- A cable chain stands upright beside a mast and arches over as a lift moves. This part keeps it from leaning backwards.
- Datum: the middle of an 8 mm slot in the mast's rear face. The mast is 40 mm wide.
- The chain is 16.5 mm wide. Its near edge is 54 mm sideways from the datum and its far edge 70.5 mm. Its back runs 3.5 mm forward of the plane of the mast's rear face.
- The slot takes M5 hammer nuts, and the height must be adjustable.
- The chain leans with a few newtons only, but rubs as it moves.
- 30 a year, visible, indoors.

The chain needs a flat stop behind it, and the slotted face is already nearly in the right plane. A straight bar laid on that face stands 3.5 mm behind the chain: free in normal running, close enough to catch a lean. No bend or spacer is needed.

I saw 20 x 6 aluminium bar to 74 mm. It reaches 66 mm from the slot, so it backs 12 of the chain's 16.5 mm, and runs 8 mm past the slot's middle on the other side. The 20 mm height is one chain pitch.

One 5.5 mm hole takes an M5 into a hammer nut, and the bar slides up or down before it is tightened. A single screw would let a loaded arm turn, but a few newtons at 66 mm are held by its clamping. The bar is tumbled so that no edge cuts the chain, then painted.

The part in OpenSCAD (millimetres):

```openscad
// Chain guide.

$fn = 96;

CLEARANCE_M5 = 5.5;
GUIDE_L = 74;
GUIDE_H = 20;
GUIDE_T = 6;
GUIDE_END = 8;
eps = 0.5;

difference() {
    translate([-GUIDE_T, GUIDE_END - GUIDE_L, -GUIDE_H / 2])
        cube([GUIDE_T, GUIDE_L, GUIDE_H]);

    translate([eps, 0, 0])
        rotate([0, -90, 0])
            cylinder(d = CLEARANCE_M5, h = GUIDE_T + 2 * eps);
}
```
